This tube throttles a chiller's R134a from 12 bar to about 2 bar and must pass about 7 kg/h, for 300 W of cooling; the high side is designed for 25 bar. It starts in the outlet of a copper drier (bore 2.1 mm, 7.5 mm deep, facing back) and ends in a brass reducer (bore 2.1 mm, 10 mm long, entered from below), whose lower mouth lies 115 mm to the right of the drier's, 4 mm back and 273 mm up. On the way a post can hold it by a clip, screwed on 205 mm above and 42 mm in front of the drier's mouth; between the post's face, 10 mm to the right of that mouth, and the side panel there are 30 mm of room. Compressor vibration reaches it, and 1,500 are needed a year.

Bore and length together set the flow. A bore of 0.8 mm with 1.2 m of length is estimated to pass the 7 kg/h, to be confirmed on test. Copper brazes readily to drier and reducer, and a 2 mm tube fits their 2.1 mm bores. At 25 bar its 0.6 mm wall sees only 2.5 × 0.8 / (2 × 0.6) = 1.7 MPa.

The two joints are just 0.3 m apart, so most of the tube has to be stowed. Twelve turns of 10 mm radius take up 12 × 62.9 = 755 mm. The coil is 22 mm across, which fits the 30 mm beside the post, and lies where one clip can grip it against vibration. A pitch of 2.4 mm keeps 0.4 mm between turns so that they don't rub.

Both tails bend at the same 10 mm radius. The upper one runs 4 mm past the reducer's far end, which keeps its mouth clear of the braze. The lower one goes 11.5 mm into the drier and stands 4 mm clear as well. At 8 mm it would end just 0.5 mm past the drier's bore, where braze drawn through the joint can block it.

CAD program (FreeCAD, mm):

```python
"""Capillary, in the cabinet's coordinates: x runs right, y back and z up, and the drier's mouth is at (-233.3, 166, 30)."""

from math import cos, radians, sin, tan

import FreeCAD as App
import Part
from FreeCAD import Vector

LEFT = Vector(-1, 0, 0)
BACK = Vector(0, 1, 0)
DEPTH = 384
DECK_Y = (31, DEPTH)
POSTS = [(-210, 125, 0), (-38, 125, 90), (-38, 360, 180), (-210, 360, 270)]  # x, y, turn
TUBE_R = 16
DRIER_LAP = 11.5  # 4 past the end of the drier's bore, clear of the braze
CORE_Y = DECK_Y[0]
CORE_Z = 14
FIN = (52, 272)
PASSES = 16
FIN_HOLES = [(FIN[0] / 2 + TUBE_R * cos(radians(30)) * (-1) ** k, FIN[1] - TUBE_R * (k + 1)) for k in range(PASSES)]
TUBES = [(CORE_Y + y, CORE_Z + z) for y, z in FIN_HOLES]
DRIER_Y = 76
DRIER_D = 19
DRIER_L = 90
TAIL_Z = 305
COIL_IN = (-118, 170)
CAPILLARY, CAPILLARY_WALL, CAPILLARY_R, CAPILLARY_PITCH, CAPILLARY_TURNS, CAPILLARY_Z = 2, 0.6, 10, 2.4, 12, 215
CLIP_X = POSTS[0][0] - 13
CLIP_Y = POSTS[0][1] - 1
CLIP_Z = (TUBES[-1][1], CAPILLARY_Z)
CLIP_T = 0.8
CLIP_D = (DRIER_D, 2 * CAPILLARY_R + CAPILLARY)
DRIER_X, CAPILLARY_X = (CLIP_X - CLIP_T - d / 2 for d in CLIP_D)


def tube_along(path, start, heading, d, bore, frenet=False):
    outer, inner = (
        path.makePipeShell([Part.Wire(Part.makeCircle(size / 2, start, heading))], True, frenet)
        for size in (d, bore)
    )
    return outer.cut(inner)


def bent_tube(points, radius, d, bore):
    points = [Vector(*p) for p in points]
    edges = []
    start = points[0]
    for before, corner, after in zip(points, points[1:], points[2:]):
        u = (before - corner).normalize()
        v = (after - corner).normalize()
        half = u.getAngle(v) / 2
        setback = radius / tan(half)
        bend_start, bend_end = corner + u * setback, corner + v * setback
        middle = corner + (u + v).normalize() * (radius / sin(half) - radius)
        edges.append(Part.LineSegment(start, bend_start).toShape())
        edges.append(Part.Arc(bend_start, middle, bend_end).toShape())
        start = bend_end
    edges.append(Part.LineSegment(start, points[-1]).toShape())
    return tube_along(Part.Wire(edges), points[0], points[1] - points[0], d, bore)


def wound_tube(placement, radius, pitch, turns, d, bore):
    """Right-hand coils about the placement's z, from a point on its x axis."""
    path = Part.makeHelix(pitch, pitch * turns, radius)
    tube = tube_along(path, Vector(radius, 0, 0), BACK, d, bore, True)
    return tube.transformed(placement.toMatrix())


def capillary_tails():
    front, rear = (CLIP_Y + side * CAPILLARY_PITCH * CAPILLARY_TURNS / 2 for side in (-1, 1))
    x, y, top = CAPILLARY_X - CAPILLARY_R, DRIER_Y + DRIER_L, CAPILLARY_Z + 25
    return ([(DRIER_X, y - DRIER_LAP, CLIP_Z[0]), (DRIER_X, y + 20, CLIP_Z[0]), (x, front, CAPILLARY_Z - 32), (x, front, CAPILLARY_Z)],
            [(x, rear, CAPILLARY_Z), (x, rear, top), (COIL_IN[0], rear, top), (*COIL_IN, top + 30), (*COIL_IN, TAIL_Z + 12)])


bore, tails = CAPILLARY - 2 * CAPILLARY_WALL, capillary_tails()
coil_placement = App.Placement(Vector(*tails[0][-1]) + Vector(CAPILLARY_R, 0, 0),
                               App.Rotation(LEFT, Vector(0, 0, 1), BACK, "ZXY"))
part = wound_tube(coil_placement, CAPILLARY_R, CAPILLARY_PITCH, CAPILLARY_TURNS, CAPILLARY, bore)
for tail in tails:
    part = part.fuse(bent_tube(tail, CAPILLARY_R, CAPILLARY, bore)).removeSplitter()

result = part
Part.show(result)
```
